- Seals a connector plate against the cast base of a welding robot.
- Datum: centre of the window in the base's milled face. The window is 152 x 56 mm with 10 mm corners.
- The plate is 6 mm steel, 196 x 82 mm with 5 mm corners, on the same centre.
- Ten M4 screws hold it, at x = ±28 and ±92 with y = ±35, and at x = ±92 with y = 0.
- IP54: dust, spatter and splashing water, with traces of oil and grease.
- The plate comes off for service, and the seal should go back on.
- 300 needed per year.

The screws stand up to 64 mm apart, and between them the plate presses less. The seal must therefore be soft and take up some bow. I use NBR sheet of 40 Shore A, which stands oil and grease, 1.5 mm thick and squeezed to 1.2. That is a fifth of its thickness.

It is one flat piece cut on a steel-rule die, a cheap tool that makes outline, window and holes in one stroke. A loose cord would need a groove in the casting, and would be easy to lose at service.

The outline follows the plate and the opening follows the window, so the rim is 13 mm wide above and below and 22 mm at the ends. The 4.5 mm holes leave 3.75 mm of rubber to the outer edge and 4.75 mm to the window. The screws hold the gasket in place as it is fitted.

The part in build123d (millimetres):

```python
"""Connector gasket."""

from build123d import *

CLEAR = {3: 3.4, 4: 4.5, 5: 5.5, 6: 6.6, 8: 9, 10: 11, 14: 15.5, 16: 18}
GASKET_T = 1.5


def grid(at, xs, ys):
    return [at * Pos(x, y) for x in xs for y in ys]


WINDOW_W = 152
WINDOW_H = 56
PORT_HOLES = grid(Pos(), (-92, -28, 28, 92), (-35, 35)) + grid(Pos(), (-92, 92), (0,))
PORT_PLATE = (196, 82)
outline = RectangleRounded(*PORT_PLATE, 5)
opening = RectangleRounded(WINDOW_W, WINDOW_H, 10)
holes = PORT_HOLES
m = 4

with BuildPart() as sheet:
    with BuildSketch():
        add(outline)
        add(opening, mode=Mode.SUBTRACT)
        with Locations(*holes):
            Circle(CLEAR[m] / 2, mode=Mode.SUBTRACT)
    extrude(amount=GASKET_T)

result = sheet.part
```
